This tank holds a vacuum pump's 6.5 litres of oil, at up to about 95 °C, and cleans its exhaust. Clogged filters raise 0.7 bar inside. Positions in mm from the front face's lower left corner: x right, y back, z up.

- Front: cover 640 x 380, which copies your screw pattern.
- Pump, y 179, x/z: M10 threads 26/280, 180/280, 85/130, 174/130; 8 mm dowels 138/256, 138/130; exhaust port 48–122/273–297; ballast air 40/130; oil outlet G1/4 585/66.
- Left end, y/z: gauge G1/4 96/252, ballast G1 1/2 96/130, drain G1/2 54/20, sampler G3/8 19/30.
- Right end: exhaust G2 126/312.
- x/y/z: filler G3/4 37/147/357; M10 mounts 60/29/2, 530/29/2; oil return G1/8 612/140/47, below a float valve at 612/128/97; rating plate's 2 mm rivets 558/21/380, 614/21/380.
- Inside, x/z: filter plate 247 x 249 from 146/102, y 115; baffle screws 85/195, 85/250; 12 mm suction tube 585/66, glued in from y 145 to 160.

400 yearly; foundry nearby, no metal moulds.

So many ports and two chambers in one pressure-tight body call for a casting. I pour it in sand from aluminium A356, with 7 mm walls. It is open toward the cover, so both chambers hang on one core print and every inside face can be machined from the front.

A wall at x 135 and a floor at z 91 part the wet chamber and sump from the clean chamber. Gas enters on the left, crosses a window high in that wall and comes up behind the filter plate's ledge. A 12 mm hole drains the space there to the sump.

At its right end the clean chamber's floor drops 12 mm, so separated oil gathers at the float valve. Below, a step in the outside makes room for the return fitting.

If 0.7 bar filled both chambers, the cover would feel 0.07 x 640 x 380 = 17 kN, or 1.1 kN on each of 15 M8 screws. One stands inside, at x 435, z 190, to hold the cover's middle. The pump's screws go in from inside.

CAD program (build123d, mm):

```python
"""Tank. Cast aluminium, open toward the cover."""

from itertools import chain
from math import radians, tan
from typing import NamedTuple
from build123d import *

DRAFT, POCKET_DRAFT, CAST_R, STOCK, CORE_PRINT = 1, 2, 3, 4, 40  # sand castings: draft, fillet, machining stock, length of prints
DRILL_POINT, RUN_OUT = 140, 3  # a blind thread is drilled so many pitches deeper
EDGE_BREAK = 0.5
RIVET_D = 2
RIVET_L = 4
CLEAR = {3: 3.4, 4: 4.5, 5: 5.5, 6: 6.6, 8: 9, 10: 11, 12: 14.5}
M6 = (6, 1)
M8 = (8, 1.25)
M10 = (10, 1.5)
G18, G14, G38, G12 = (9.73, 0.907), (13.16, 1.337), (16.66, 1.337), (20.96, 1.814)  # ISO 228: diameter, pitch
G34 = (26.44, 1.814)
G112 = (47.8, 2.309)
G2 = (59.61, 2.309)
AXIS_Z = 210
PAD_Y, PAD_X = -155, (10, 202)
CHEST_Z = (74, 143)
OUTLET = (48, 122, 101, 125)
BAR_Z, BAR_H = -42, 32
TANK_BOLTS = [(26, 108), (180, 108), (85, BAR_Z), (174, BAR_Z)]
TANK_PINS = [(138, 84), (138, BAR_Z)]
TANK_PIN_HOLE = (8.2, 8)
BALLAST_X = 40
FEED_SPOT_D = 23
OIL_TUBE = 12
TANK_Y, TANK_Z = -334, 38
TANK_L, TANK_H, TANK_D, TANK_WALL = 640, 380, 176, 7
TANK_CORNER, TANK_EDGE, FILLER_EDGE = 10, 8, 5
TANK_BACK, TANK_PAD, ALLOY_STOCK = TANK_D - 8, PAD_Y - TANK_Y, 3
RISE = AXIS_Z - TANK_Z
EDGE, COLUMN_R, MIDDLE_SCREW = 13, 11, (435, 190)
COVER_SCREWS = [*[(x, z) for x in (EDGE, TANK_L - EDGE) for z in (EDGE, 131, 249, TANK_H - EDGE)],
                *[(x, EDGE) for x in (167, 320, 473)], *[(x, TANK_H - EDGE) for x in (167, 350, 473)], MIDDLE_SCREW]
WALL_X, FLOOR_Z, PARTITION = 135, 91, 6
TROUGH_RAMP, TROUGH_Z = (455, 478), FLOOR_Z - 12  # the float lies in a trough of the clean chamber's floor
STEP_X, STEP_Y, STEP_Z = 560, 59, 47
FILLER_AT, FILLER_L, FILLER_SPOT_D = (37, 147, 357), 11, 42
FILLER_CORNER = [(-15, 110), (64, 115, 26), (86, TANK_D + 15), (-15, TANK_D + 15)]
FILLER_WALL_X, FILLER_WALL_Y, DUCT_R, FOOT_BOSS, FOOT_PAD_R, END_PAD_STOCK = 90, 103, 11, (24, 25), 24, 5
END_PAD, GAUGE_PAD_R, SOCKET_PAD_R, DRAIN_PAD = -1, 18, 28, (71, 5, 44)  # the last: length, lower and upper edge
GAUGE_AT, SOCKET_AT, DRAIN_AT, SAMPLER_AT = (96, 252), (96, BAR_Z + RISE), (54, 20), (19, 30)  # y, z
EXHAUST_AT = (635.5, 126, 312)
EXHAUST_SPOT_D = 64
PIPE_THREAD_L = 16
PICKUP_X = 585
PICKUP_Z = 66
PICKUP_Y = (145, 160)
WELL_AT, WELL_D, WELL_SPOT_Y, WELL_SPOT_D = (612, 140, STEP_Z), 7, 154, 48  # the spot face is open to the back
TANK_BOLT_SEAT, TANK_BOLT_SPOT_D = 165, 20
RATING_AT = (586, 21)
RATING_RIVETS = (-28, 28)
LEDGE_Y = 115
SEPARATOR_RIM = (146, 393, 102, 351)
PLENUM = (161, 378, 117, 336)
LEDGE_T, WINDOW_Z, PLENUM_DRAIN = 9, (304, 360), (12, (360, 148))
LEDGE_SEAT = (SEPARATOR_RIM[0] - 1, SEPARATOR_RIM[1] + 12, SEPARATOR_RIM[2] - 1, SEPARATOR_RIM[3] + 2, 10)
PLENUM_X, PLENUM_Z = sum(PLENUM[:2]) / 2, sum(PLENUM[2:]) / 2
SEPARATOR_SCREWS = [(x, z) for x in (154, PLENUM_X, 385) for z in (110, PLENUM_Z, 343) if (x, z) != (PLENUM_X, PLENUM_Z)]
BAFFLE_Y = 154
BAFFLE_SCREWS = [(85, 195), (85, 250)]
BAFFLE_BOSS_D = 16
FLOAT_PORT, FLOAT_SPOT_D = (WELL_AT[0], 128, TROUGH_Z + 18), 17  # in the tank
FLOAT_BOSS_X, FLOAT_BOSS_Y, FLOAT_BOSS_Z = 600, FLOAT_PORT[1] - 2, 131
MOUNT_D = 50
MOUNT_H = 40
TANK_FEET = [(60, 29), (530, 29)]
X, Y, Z = Vector(1, 0, 0), Vector(0, 1, 0), Vector(0, 0, 1)
UP = (Align.CENTER, Align.CENTER, Align.MIN)
CUT = Mode.SUBTRACT


def facing(point, way, x_dir=None):
    """The place at a point whose z points along way."""
    return Plane(origin=point, x_dir=x_dir, z_dir=way).location


def up(z):
    return Pos(0, 0, z)


def bosses(points, way, d, length, mode=Mode.ADD):
    with Locations(*[facing(p, way) for p in points]):
        Cylinder(d / 2, length, align=UP, mode=mode)


def holes(points, way, d, depth):
    bosses(points, way, d, depth, CUT)


class Holes(NamedTuple):
    """Like holes: their mouths, the way in, diameter and full depth. They are "drilled", "reamed", "bored" or "flat" at the bottom; a thread has a pitch."""
    points: list
    way: Vector
    d: float
    depth: float
    kind: str = "drilled"
    pitch: float = 0

    @property
    def mouths(self):
        return self.points, self.way, self.d

    @property
    def is_fit(self):
        return self.kind in ("reamed", "bored")

    @property
    def drill_d(self):
        return round(self.d - (0.3 if self.is_fit else self.pitch), 1)

    @property
    def drill_depth(self):
        return self.depth + (1.5 if self.is_fit else RUN_OUT * self.pitch)

    @property
    def tip_depth(self):
        return self.drill_depth + (0 if self.kind == "flat" else self.drill_d / 2 / tan(radians(DRILL_POINT / 2)))


def tapped(points, way, thread, depth):
    return Holes(points, way, thread[0], depth, pitch=thread[1])


def drill(*sets):
    """Cuts holes as the tools leave them, with the drill's run-out and point."""
    rooms = []
    for like in sets:
        with BuildPart(mode=Mode.PRIVATE) as hole:
            Cylinder(like.d / 2, like.depth, align=UP)
            if like.tip_depth > like.depth:
                turned((0, 0), (like.drill_d / 2, 0), (like.drill_d / 2, like.drill_depth), (0, like.tip_depth))
        rooms += [facing(p, like.way) * hole.part for p in like.points]
    add(rooms, mode=CUT)


def faced(*points):
    """Takes the stock off outer faces, each given by the point where it crosses its axis."""
    with Locations(*[facing(p, p) for p in points]):
        Cylinder(2 * TANK_L, 5 * STOCK, align=UP, mode=CUT)


def blend(r=CAST_R):
    """Fillets the corner that the last feature makes with the casting."""
    fillet(edges(Select.NEW), r)


def rims(shape, axis, at, outermost=False):
    """The outlines of the flat faces that cross an axis at one place."""
    outlines = [face.outer_wire() for face in shape.faces().filter_by(axis).filter_by_position(axis, at - 0.001, at + 0.001)]
    return [max(outlines, key=lambda outline: outline.length)] if outermost else outlines


def break_rims(part, levels):
    """Chamfers the outlines of machined faces, each given by its axis and its place on it."""
    chamfer(list(dict.fromkeys(edge for level in levels for rim in rims(part, *level) for edge in rim.edges())), EDGE_BREAK)


def panel(u0, u1, v0, v1, r):
    """A rectangle with round corners, from its edges."""
    with BuildSketch() as outline:
        with Locations(((u0 + u1) / 2, (v0 + v1) / 2)):
            RectangleRounded(u1 - u0, v1 - v0, r)
    return outline.sketch


def figure(*corners):
    """A polygon; a third number at a corner is its radius."""
    with BuildSketch() as outline:
        Polygon(*[c[:2] for c in corners], align=None)
        for u, v, r in [c for c in corners if len(c) == 3]:
            fillet(outline.vertices().sort_by_distance((u, v, 0))[0], r)
    return outline.sketch


def sharp_corners(sketch):
    ends = [(edge @ t, edge % t) for edge in sketch.edges() for t in (0, 1)]
    meetings = [(vertex, [way for at, way in ends if (at - Vector(vertex)).length < 0.001]) for vertex in sketch.vertices()]
    return [vertex for vertex, (one, other) in meetings if abs(one.dot(other)) < 0.999]


def along_x(sketch, x0, x1, mode=Mode.ADD):
    """Extrudes a sketch in y and z."""
    extrude(Plane.YZ.offset(x0) * sketch, x1 - x0, dir=X, mode=mode)


def along_y(sketch, y0, y1, mode=Mode.ADD):
    """Extrudes a sketch in x and z."""
    extrude(Plane.XZ.offset(-y0) * sketch, y1 - y0, dir=Y, mode=mode)


def along_z(sketch, z0, z1, mode=Mode.ADD):
    extrude(Plane.XY.offset(z0) * sketch, z1 - z0, dir=Z, mode=mode)


def drafted(sketch, y0, y1, mode=Mode.ADD, edge=0, angle=DRAFT, true_at=None):
    """Extrudes a sketch in x and z with draft, narrowing toward y1, where its edge may be rounded. It has the sketch's size at y0, or at true_at."""
    with BuildPart() as prism:
        along_y(sketch, y0, y1)
        sides = prism.faces().filter_by(Axis.Y, reverse=True)
        draft(sides, Plane(origin=(0, y0 if true_at is None else true_at, 0), z_dir=Y * (y1 - y0)), angle)
        if edge:
            fillet(prism.edges().group_by(Axis.Y)[-1 if y1 > y0 else 0], edge)
    add(prism.part, mode=mode)


def sand_pocket(sketch, top, floor, angle=POCKET_DRAFT):
    """The room of a cast pocket, from a sketch in x and y, with draft and a filleted floor."""
    with BuildPart() as pocket:
        along_z(sketch, floor, top)
        draft(pocket.faces().filter_by(Axis.Z, reverse=True), Plane(origin=(0, 0, top), z_dir=-Z), angle)
        fillet(pocket.edges().group_by(Axis.Z)[0], CAST_R)
    return pocket.part


def turned(*corners, at=(0, 0, 0), mode=Mode.ADD):
    """Revolves (radius, z) corners about an upright axis."""
    revolve(Pos(at) * (Plane.XZ * figure(*corners)), Axis(at, Z), mode=mode)


def sleeve(bore, d, length):
    with BuildPart() as part:
        Cylinder(d / 2, length, align=UP)
        Cylinder(bore / 2, length, align=UP, mode=CUT)
    return part.part


def disc(d, at=(0, 0)):
    with BuildSketch() as outline:
        with Locations(at):
            Circle(d / 2)
    return outline.sketch


def chambers():
    """The wet chamber with the sump, and the clean chamber, as they lie in the joint face."""
    low, right, high, (rib_x, rib_z) = TANK_WALL, TANK_L - TANK_WALL, TANK_H - TANK_WALL, MIDDLE_SCREW
    floor = [(TROUGH_RAMP[0], FLOOR_Z), (TROUGH_RAMP[1], TROUGH_Z), (right, TROUGH_Z)]
    with BuildSketch() as rooms:
        add(figure((low, low), (right, low), *reversed(floor), (WALL_X, FLOOR_Z, 6 + PARTITION), (WALL_X, high), (low, high)))
        add(figure((WALL_X + PARTITION, FLOOR_Z + PARTITION), *[(x, z + PARTITION) for x, z in floor], (right, high), (rib_x + PARTITION / 2, high),
                   (rib_x + PARTITION / 2, rib_z), (rib_x - PARTITION / 2, rib_z), (rib_x - PARTITION / 2, high), (WALL_X + PARTITION, high)))
        with Locations(*COVER_SCREWS):
            Circle(COLUMN_R, mode=CUT)
        fillet(sharp_corners(rooms), 7)
    return rooms.sketch


def wall_pad(face, way, thickness):
    """A pad on a side of the tank, from its outer face inward. It runs to the parting, and has draft from there."""
    with BuildPart() as pad:
        extrude(face, thickness, dir=way)
        draft(pad.faces().sort_by(Axis((0, 0, 0), way))[0], Plane(origin=(0, -STOCK, 0), z_dir=Y), DRAFT)
    add(pad.part)


def tank_form():
    """The casting's outside, drawn along y from the joint face, with its machining stock."""
    joint, pad, floor = -STOCK, TANK_PAD + ALLOY_STOCK, FILLER_AT[2] + 2
    with BuildPart() as part:
        drafted(panel(0, TANK_L, 0, TANK_H, TANK_CORNER), joint, TANK_D, edge=TANK_EDGE, true_at=0)
        # recessed filler corner, and the step over the return banjo
        corner = sand_pocket(figure(*FILLER_CORNER), TANK_H + 5, floor)
        add(corner.rotate(Axis(FILLER_AT, X), -DRAFT), mode=CUT)
        blend(FILLER_EDGE)
        drafted(panel(STEP_X, TANK_L + 20, -20, STEP_Z - 2, 6), TANK_D + 1, STEP_Y, CUT, edge=CAST_R, true_at=WELL_AT[1])
        blend(2)
        # pads for the cylinder and the oil pickup
        for sketch in (panel(*PAD_X, BAR_Z - BAR_H / 2 + RISE, CHEST_Z[1] + RISE, 6), disc(FEED_SPOT_D, (PICKUP_X, PICKUP_Z))):
            drafted(sketch, TANK_D - 1, pad, angle=10, true_at=TANK_PAD)
            blend(2)
        # pads for gauge, ballast socket and drain
        length, low, high = DRAIN_PAD
        outlines = [figure((joint, z - r - 2), (y + r, z - r, r - 1), (y + r, z + r, r - 1), (joint, z + r + 2))
                    for (y, z), r in ((GAUGE_AT, GAUGE_PAD_R), (SOCKET_AT, SOCKET_PAD_R))]
        for outline in [*outlines, figure((joint, low - 1.5), (length, low, 12), (length, high - 4, 12), (joint, high + 2))]:
            wall_pad(Plane.YZ.offset(END_PAD - END_PAD_STOCK) * outline, X, 3 * TANK_WALL)
            blend()
        # pads for the feet
        r = FOOT_PAD_R
        for x, y in TANK_FEET:
            wall_pad(up(-ALLOY_STOCK) * figure((x - r - 2, joint), (x + r + 2, joint), (x + r, y + r, r - 1), (x - r, y + r, r - 1)), Z, TANK_WALL)
            blend(2)
    return part.part


def clean_core(outline):
    """The clean chamber, and the plenum behind the ledge for the separator plate"""
    front, rear, back, side = LEDGE_Y - ALLOY_STOCK, LEDGE_Y + LEDGE_T, TANK_BACK + 1, SEPARATOR_RIM[1]
    with BuildPart() as core:
        drafted(outline, -STOCK, TANK_BACK, edge=CAST_R + 1, true_at=0)
        along_z(figure((0, front), (side, front, 4), (side + 1, back), (side - PARTITION - 1, back), (side - PARTITION - 1, rear, 4), (0, rear)),
                0, TANK_H, CUT)
        blend()
        for x, _, z in SEPARATOR_SEATS:
            drafted(disc(15, (x, z)), LEDGE_Y, LEDGE_Y + 21, CUT, edge=2, angle=POCKET_DRAFT)
            blend(2)
        drafted(panel(*PLENUM, 10), front - 1, rear + 15, true_at=LEDGE_Y)
        # bosses for the exhaust pipe and the float valve
        add(facing(EXHAUST_AT, -X) * sleeve(G2[0] - 10, G2[0] + 14, PIPE_THREAD_L), mode=CUT)
        blend()
        drafted(panel(FLOAT_BOSS_X, TANK_L, TROUGH_Z - 5, FLOAT_BOSS_Z, 5), back, FLOAT_BOSS_Y, CUT, edge=CAST_R)
        blend(2)
    return core.part


def wet_core(outline):
    """The wet chamber and the sump, less the bosses that stand in them"""
    (socket_y, socket_z), back = SOCKET_AT, TANK_BACK + 1
    with BuildPart() as core:
        drafted(outline, -STOCK, TANK_BACK, edge=CAST_R + 1, true_at=0)
        bosses([(0, *SOCKET_AT)], X, G112[0] + 14, PIPE_THREAD_L + 15, CUT)
        blend()
        # filler corner, step, oil pickup, well of the clean chamber, ballast gallery
        for sketch, y in ((panel(-10, FILLER_WALL_X, FILLER_AT[2] - FILLER_L - 1, TANK_H + 10, 8), FILLER_WALL_Y),
                          (panel(STEP_X - TANK_WALL - 2, TANK_L + 10, -10, STEP_Z + TANK_WALL, 10), STEP_Y - TANK_WALL),
                          (panel(PICKUP_X - 14, TANK_L, STEP_Z - 5, FLOOR_Z + 10, 5), PICKUP_Y[0]),
                          (panel(WELL_AT[0] - DUCT_R, TANK_L, STEP_Z - 5, FLOOR_Z + 10, 5), WELL_AT[1] - DUCT_R),
                          (panel(0, BALLAST_X + DUCT_R, socket_z - DUCT_R, socket_z + DUCT_R, 8), socket_y - 10)):
            drafted(sketch, back, y, CUT, edge=CAST_R)
            blend()
        bosses([(x, y, 0) for x, y in TANK_FEET], Z, *FOOT_BOSS, CUT)
        blend()
        for at in BAFFLE_SCREWS:
            drafted(disc(BAFFLE_BOSS_D, at), back, BAFFLE_Y - ALLOY_STOCK, CUT, angle=5, true_at=BAFFLE_Y)
            blend()
    return core.part


def tank_core():
    """Both chambers on one print"""
    clean, wet = chambers().faces().sort_by(SortBy.AREA, reverse=True)
    with BuildPart() as core:
        add([clean_core(clean), wet_core(wet)])
        for x, z in TANK_BOLTS:
            drafted(disc(TANK_BOLT_SPOT_D, (x, z + RISE)), TANK_BACK + 1, TANK_BOLT_SEAT - ALLOY_STOCK, CUT, angle=20, true_at=TANK_BOLT_SEAT)
            blend(2)
        # the window above the baffle joins wet chamber and plenum, which drains to the sump
        along_z(disc(*PLENUM_DRAIN), FLOOR_Z - PARTITION, FLOOR_Z + 2 * PARTITION)
        along_x(panel(LEDGE_Y + LEDGE_T + 4, TANK_BACK - 5, *WINDOW_Z, 6), WALL_X - 4, WALL_X + PARTITION + 4)
        # prints: over the joint face, and through the port from the valve chest
        drafted(panel(3, TANK_L - 3, 3, TANK_H - 3, TANK_CORNER), -STOCK, -STOCK - CORE_PRINT, angle=5)
        drafted(Pos(0, RISE) * panel(*OUTLET, 8), TANK_BACK - 1, TANK_PAD + CORE_PRINT / 2, true_at=TANK_PAD)
    return core.part


TANK_FOOT_SEATS = [(x, y, MOUNT_H - TANK_Z) for x, y in TANK_FEET]
TANK_BOLT_SEATS = [(x, TANK_BOLT_SEAT, z + RISE) for x, z in TANK_BOLTS]
SEPARATOR_SEATS = [(x, LEDGE_Y, z) for x, z in SEPARATOR_SCREWS]
BAFFLE_SEATS = [(x, BAFFLE_Y, z) for x, z in BAFFLE_SCREWS]
PICKUP = [(PICKUP_X, TANK_PAD, PICKUP_Z)]
TANK_SPOTS = {
    "filler": ([FILLER_AT], Z, FILLER_SPOT_D),
    "exhaust": ([EXHAUST_AT], X, EXHAUST_SPOT_D),
    "return banjo": ([(WELL_AT[0], WELL_SPOT_Y, STEP_Z)], -Z, WELL_SPOT_D),
    "feet": (TANK_FOOT_SEATS, -Z, MOUNT_D + 2),
    "screws": (TANK_BOLT_SEATS, -Y, TANK_BOLT_SPOT_D + 6),
    "baffle": (BAFFLE_SEATS, -Y, BAFFLE_BOSS_D + 10),
    "float valve": ([FLOAT_PORT], -Y, FLOAT_SPOT_D),
}
TANK_RIMS = {"joint": (Axis.Y, 0), "end pads": (Axis.X, END_PAD), "back pads": (Axis.Y, TANK_PAD)}
TANK_HOLES = {  # the ports are ISO 228
    "joint": [tapped([(x, 0, z) for x, z in COVER_SCREWS], Y, M8, 21)],
    "back": [Holes([(x, TANK_PAD, z) for x, _, z in TANK_BOLT_SEATS], -Y, CLEAR[10], TANK_PAD - TANK_BOLT_SEAT + STOCK),
             Holes([(x, TANK_PAD, z + RISE) for x, z in TANK_PINS], -Y, *TANK_PIN_HOLE),
             Holes([(BALLAST_X, TANK_PAD, SOCKET_AT[1])], -Y, 8, TANK_PAD - SOCKET_AT[0]),
             Holes(PICKUP, -Y, 9, TANK_PAD - PICKUP_Y[0] + 1), tapped(PICKUP, -Y, G14, 14)],
    "inside": [tapped(SEPARATOR_SEATS, Y, M6, 13), tapped(BAFFLE_SEATS, Y, M6, 13.5), tapped([FLOAT_PORT], Y, G18, 10),
               Holes([(PICKUP_X, PICKUP_Y[0], PICKUP_Z)], Y, OIL_TUBE + 0.1, PICKUP_Y[1] - PICKUP_Y[0], "flat")],
    "top": [tapped([FILLER_AT], -Z, G34, FILLER_L + 5),
            Holes([(RATING_AT[0] + x, RATING_AT[1], TANK_H) for x in RATING_RIVETS], -Z, RIVET_D, RIVET_L + 0.5)],
    "bottom": [tapped(TANK_FOOT_SEATS, Z, M10, 13), Holes([WELL_AT], Z, WELL_D, FLOAT_PORT[2] - STEP_Z), tapped([WELL_AT], Z, G18, 10)],
    "ends": [tapped([(END_PAD, *GAUGE_AT)], X, G14, 14), Holes([(END_PAD, *GAUGE_AT)], X, 6, 30),
             tapped([(END_PAD, *DRAIN_AT)], X, G12, 30), tapped([(END_PAD, *SAMPLER_AT)], X, G38, 20),
             Holes([(END_PAD, *SOCKET_AT)], X, G112[0], PIPE_THREAD_L + 1, "flat", G112[1]), Holes([(END_PAD, *SOCKET_AT)], X, 10, BALLAST_X + 4),
             tapped([EXHAUST_AT], -X, G2, PIPE_THREAD_L + 5)],
}

with BuildPart() as part:
    add(tank_form())
    add(tank_core(), mode=CUT)
    split(bisect_by=Plane.ZX)
    faced(X * END_PAD, Y * TANK_PAD)
    along_y(panel(*LEDGE_SEAT), LEDGE_Y - 2 * STOCK, LEDGE_Y, CUT)
    for points, way, d in TANK_SPOTS.values():
        holes(points, way, d, 2 * STOCK)
    break_rims(part, TANK_RIMS.values())
    drill(*chain(*TANK_HOLES.values()))

result = part.part
```
